A small servomotor in a robot's slim forearm needs a mount that slides 1 mm each way along x for belt tension and carries off the motor's heat. From the motor's axis on the mounting plane, two ledges run from x = 11 to 55 mm, 21 to 28 mm to either side, but from x = 35 to 46 mm a notch leaves only the outer 1.5 mm of each; a second motor's 36 mm round end pokes 2 mm through the plane at x = 40.5, and behind x = −11 a wall hangs 3.5 mm above the plane. The motor goes in 12 mm forward of its place and slides back under that wall. It has a 30 mm pilot and four M3 threads on a 45 mm circle, the belt pulls with 90 N, and 400 are made a year.

The overhanging wall allows 3.5 mm, so the plate is 3 mm thick and the motor's four M3 screws are countersunk flush. I cut it from 5052 aluminium, which conducts heat well.

The motor sits behind the ledges, so the plate becomes a fork: a body 39.4 mm wide round the motor, and two rails that reach forward onto the ledges. The space between the rails is 38 mm wide and leaves 1 mm on each side of the other motor's end.

The rails run from x = 12 to 42 mm. That leaves 1 mm behind for tensioning, and room in front for the 12 mm slide during fitting. They reach 27.7 mm to each side, to use nearly the ledge's full width for heat; their last 7 mm lie mostly over the notches and add little. Each rail has two slots for M3 screws, 24 mm off the centre line, which give the 1 mm each way.

The part in CadQuery (millimetres):

```python
"""J6 motor plate. The motor's axis is at x = -127.5, z = 0; the mounting plane is y = 34, with +y up and the motor below."""

import math
import cadquery as cq

PLATE = 3
CLEAR = {3: 3.4, 4: 4.5, 5: 5.5, 6: 6.6, 8: 9, 10: 11}
HEADS = {"Countersunk screw": {3: (6.72, 1.86, 2), 4: (8.96, 2.48, 2.5), 6: (13.44, 3.72, 4)}}  # diameter, height, key


def mirrored(*half):
    """Points or corners, followed by their mirror images in the first axis."""
    return (*half, *((p[0], -p[1], *p[2:]) for p in half[::-1] if round(p[1], 6)))


SERVO_80_CAP, SERVO_80_PILOT, SERVO_80_CIRCLE = 36, 30, 45
BELT_PITCH = 3


def pitch_radius(teeth):
    return teeth * BELT_PITCH / math.tau


def belt_centres(small, large, teeth):
    free = (teeth - (small + large) / 2) * BELT_PITCH
    return (free + math.sqrt(free ** 2 - 8 * (pitch_radius(large) - pitch_radius(small)) ** 2)) / 4


WRIST_PULLEY = 18
J6_BELT_TEETH = 103
J6_MOTOR_X = -belt_centres(WRIST_PULLEY, WRIST_PULLEY, J6_BELT_TEETH)
MOTOR_LEDGE, LEDGE_BACK, LEDGE_FRONT, LEDGE_HALF = 34, -116.5, -72.5, 28  # both motor plates lie on it with two rails, which carry their heat into the forearm
LEDGE_BOLTS = mirrored((LEDGE_BACK + 19.5, 24), (LEDGE_BACK + 6.5, 24))
WRIST_TENSION = 1
PLATE_HALF, CAP_ROOM = 19.7, SERVO_80_CAP / 2 + 1  # the wrist plates' rails pass the encoder of the other motor
J6_SLIDE = 12  # the J6 motor goes in by the J5 motor's place, and its plate slides this far under the tail wall
RAIL_BACK = LEDGE_BACK + WRIST_TENSION
J6_RAIL_FRONT = LEDGE_FRONT - WRIST_TENSION - J6_SLIDE
RAIL_HALF = LEDGE_HALF - 0.3
# corners: x, z, radius
J6_PLATE = mirrored((J6_MOTOR_X - PLATE_HALF, PLATE_HALF, 4), (RAIL_BACK, PLATE_HALF, 1), (RAIL_BACK, RAIL_HALF, 3.5), (J6_RAIL_FRONT, RAIL_HALF, 3.5), (J6_RAIL_FRONT, CAP_ROOM, 1),
                    (J6_MOTOR_X + PLATE_HALF + 0.5, CAP_ROOM, 16))

top = MOTOR_LEDGE + PLATE

plate = (
    cq.Workplane("XZ", origin=(0, top, 0))
    .polyline([corner[:2] for corner in J6_PLATE])
    .close()
    .extrude(PLATE)
)
for x, z, radius in J6_PLATE:
    plate = plate.edges(cq.selectors.NearestToPointSelector((x, top - PLATE / 2, z))).fillet(radius)

# slots for the ledge bolts, along the belt
slots = (
    cq.Workplane("XZ", origin=(0, top, 0))
    .pushPoints(LEDGE_BOLTS)
    .slot2D(CLEAR[3] + 2 * WRIST_TENSION, CLEAR[3])
    .extrude(PLATE)
)

# the motor's pilot and its countersunk screws
result = (
    plate.cut(slots)
    .copyWorkplane(cq.Workplane("ZX", origin=(J6_MOTOR_X, top, 0)))
    .pushPoints([(0, 0)])
    .hole(SERVO_80_PILOT + 0.3)
    .polarArray(SERVO_80_CIRCLE / 2, 45, 360, 4)
    .cskHole(CLEAR[3], HEADS["Countersunk screw"][3][0], 90)
)
```
